Bottom plate of a 160 kg indoor robot's chassis, 100 a year, over wet-mopped floors. Datum: robot centre, x across, y along, z from the ground.
- Underside at z 30. It fills the skirts: x ±267, ends at y ±392 bowed to radius 1,187, corners radius 65. Within y ±222 it reaches x ±270 as a sill.
- Wheels: 160 diameter, x ±232 to ±272, axle at z 80, moving 14 down and 8 up.
- Drive feet bolt on from below with M5 at x ±190 and ±218, y ±72. Their raised blocks, 120 wide, locate at x ±204 and run out to ±228. Up to 785 N each.
- Castors sweep radius 68 about (±185, ±290).
- M4 fixings at (±10, −222), (±110, −222), (192, 111), (192, 201); M4 standoffs 8 high at (±256, −197) and (±256, −107).
- A strap 20 wide hangs through at x 0, y 84 to 86.

The plate joins a welded chassis and needs threads, so it is 4 mm S235, laser cut and left flat. That gives five turns of M5 and nearly six of M4 without nuts. The threads are tapped after welding, then the plate is brushed and powder coated with the chassis.

The wheel notches are 158 long. At full droop the tyre is 147 long at the plate's top face, which leaves over 5 at each end, and 4 beside the tyre. A second step, 121 long, ends at x 204. The foot bears on that edge, so the laser cut sets the wheel's toe.

Castor holes of radius 74 clear the sweep by 6. They leave a rim only 8 wide at the sides, which relies on the skirt welded along it.

Four 7.1 holes take pressed-in standoffs, and a 28 x 16 opening passes the strap. The outline and large openings have a 0.3 chamfer on both faces, because hands meet them.

The part in CadQuery (millimetres):

```python
"""Floor."""

import math
import cadquery as cq

EDGE_BREAK = 0.3  # on the cut edges of sheet that a hand meets


def polar(r, angle, centre=(0, 0)):
    return centre[0] + r * math.cos(math.radians(angle)), centre[1] + r * math.sin(math.radians(angle))


def both(*values):
    return [side * v for v in values for side in (-1, 1)]


def grid(xs, ys):
    return [(x, y) for x in xs for y in ys]


BASE_W, BASE_L, BOW_R, CORNER_R = 560, 810, 1200, 78
BOW_FLAT = 5  # straight between the rolled bow and each corner
CORNER_X = BASE_W / 2 - CORNER_R
BOW_A = math.degrees(math.asin(CORNER_X / math.hypot(BOW_R - CORNER_R, BOW_FLAT)) - math.atan(BOW_FLAT / (BOW_R - CORNER_R)))
BOW_CENTRE = (0, BOW_R - BASE_L / 2)
CORNER_Y = polar(BOW_FLAT, BOW_A, polar(BOW_R - CORNER_R, BOW_A - 90, BOW_CENTRE))[1]
FLOOR_Z, FLOOR_T = 30, 4
SKIRT_IN, SKIRT_T = 10, 3
SKIRT_X = BASE_W / 2 - SKIRT_IN
BULKHEAD_Y = 86
HATCH_END = 222
CASTOR_X = 185
CASTOR_Y = 290
CASTOR_ROOM = 74
WHEEL_D = 160
CARRIER_X = 204
CARRIER_T = 24
REGISTER_L, REGISTER_R, REGISTER_PLAY = 120, 4, 0.5  # the foot's raised middle bears on the end of a notch in the floor, which sets the toe
FOOT_SCREWS = grid(both(190, 218), both(72))
BATTERY_Y = 156
TRAY_END = 200
TRAY_PINS = grid([TRAY_END - 8], [BATTERY_Y + y for y in both(45)])
BAY_Y = -152
BAY_SCREWS = grid(both(256), [BAY_Y + y for y in both(45)])
EAR_SPAN = 100
RESISTOR_X, RESISTOR_Y = 60, -222  # the steel floor is their heat sink
RESISTOR_SCREWS = grid(both(RESISTOR_X - EAR_SPAN / 2, RESISTOR_X + EAR_SPAN / 2), [RESISTOR_Y])
STANDOFF_D = {3: 4.2, 4: 7.1}
EARTH_W = 20


def sheet():
    """A workplane on the underside of the floor."""
    return cq.Workplane("XY", origin=(0, 0, FLOOR_Z))


def end_plate(inset):
    """The front half of the base's outline, as thick as the floor."""
    bow, corner = BOW_R - inset, CORNER_R - inset
    centre = (CORNER_X, CORNER_Y)
    side, middle, knee = [polar(corner, a, centre) for a in (0, -45, BOW_A - 90)]
    flat, tip = polar(bow, BOW_A - 90, BOW_CENTRE), polar(bow, -90, BOW_CENTRE)
    return (
        sheet()
        .moveTo(-side[0], 0)
        .lineTo(side[0], 0)
        .lineTo(*side)
        .threePointArc(middle, knee)
        .lineTo(*flat)
        .threePointArc(tip, (-flat[0], flat[1]))
        .lineTo(-knee[0], knee[1])
        .threePointArc((-middle[0], middle[1]), (-side[0], side[1]))
        .close()
        .extrude(FLOOR_T)
    )


def notches(width, length, r):
    """Cutters with rounded corners, centred on the sides of the base."""
    return (
        sheet()
        .pushPoints(grid(both(BASE_W / 2), [0]))
        .rect(width, length)
        .extrude(FLOOR_T)
        .edges("|Z")
        .fillet(r)
    )


floor = (
    end_plate(SKIRT_IN + SKIRT_T)
    .mirror("XZ", union=True)
    .union(sheet().rect(2 * SKIRT_X, 2 * HATCH_END).extrude(FLOOR_T))  # sills of the side covers
    # wheel notches
    .cut(notches(2 * (BASE_W / 2 - CARRIER_X - CARRIER_T), WHEEL_D - 2, 5))
    .cut(notches(2 * (BASE_W / 2 - CARRIER_X), REGISTER_L + 2 * REGISTER_PLAY, REGISTER_R / 2))
    .cut(sheet().pushPoints(grid(both(CASTOR_X), both(CASTOR_Y))).circle(CASTOR_ROOM).extrude(FLOOR_T))
    # the earthing strap hangs through here
    .cut(sheet().center(0, BULKHEAD_Y - 8).rect(EARTH_W + 8, 16).extrude(FLOOR_T))
)
floor = floor.faces("|Z").edges().chamfer(EDGE_BREAK)

for points, d in (
    (FOOT_SCREWS, 5),
    (BAY_SCREWS, STANDOFF_D[4]),
    (RESISTOR_SCREWS + TRAY_PINS, 4),
):
    floor = floor.cut(sheet().pushPoints(points).circle(d / 2).extrude(FLOOR_T))

result = floor
```
